- Carries an AC solenoid's flux round the outside of its winding, from one end of the core tube to the other.
- Datum: the coil's axis (X) and the middle of this part's length.
- Core tube: 22 mm, slides through a coil bore of 22.2 mm along X.
- Wound bobbin: 30.9 mm long, cheeks 33.8 mm across, enclosed at both ends. A key on its front cheek, straight above the axis, 2 mm wide and standing 2 mm out, must be held against turning.
- Casing moulded over it all: 45 mm wide and 32 mm high at the sides, narrowing slightly with draft. Leave at least 1.2 mm of cover.
- Peak flux 0.36 mWb at 60 Hz, held on continuously.
- Yearly need: 100,000.

Solid iron would heat up at 60 Hz. Strip 0.35 mm thick is wound into a rectangular ring, bonded, slit and then bored. It runs round the winding without a joint in the flux path.

The build is 3.5 mm and the height 28.6 mm. Two legs give 200 mm², of which steel fills about 95% and bond and insulation the rest. On 190 mm², 0.36 mWb means 1.9 T, high but below the saturation of this electrical steel (M270-35A), about 2 T.

The window is 31.1 x 34.6 mm: 0.1 mm at each end of the bobbin and 0.4 mm at each side. Outside, 41.6 mm leaves 1.7 mm of casing per side before draft.

Round each 22.2 mm bore the steel would form a closed turn and carry current. A 2 mm slit above each bore opens it, and the front slit also takes the bobbin's key.

The model, in CadQuery:

```python
"""Yoke. A wound ring; the slit over each bore stops eddy currents round the tube."""

import cadquery as cq

TUBE_D = 22
COIL_BORE = TUBE_D + 0.2
YOKE_L = 38.1
YOKE_W = 41.6
YOKE_H = 28.6
YOKE_BUILD, YOKE_CORNER, YOKE_SLIT = 3.5, 4.2, 2

window = (
    cq.Workplane("XY")
    .box(YOKE_L - 2 * YOKE_BUILD, YOKE_W - 2 * YOKE_BUILD, YOKE_H)
    .edges("|Z")
    .fillet(YOKE_CORNER - YOKE_BUILD)
)
slit = cq.Workplane("XY", origin=(0, 0, COIL_BORE / 2 - 1)).box(
    YOKE_L, YOKE_SLIT, YOKE_H, centered=(True, True, False)
)
bore = cq.Workplane("YZ").circle(COIL_BORE / 2).extrude(YOKE_L, both=True)

yoke = (
    cq.Workplane("XY")
    .box(YOKE_L, YOKE_W, YOKE_H)
    .edges("|Z")
    .fillet(YOKE_CORNER)
    .cut(window)
    .cut(slit)
    .cut(bore)
)

result = yoke
```
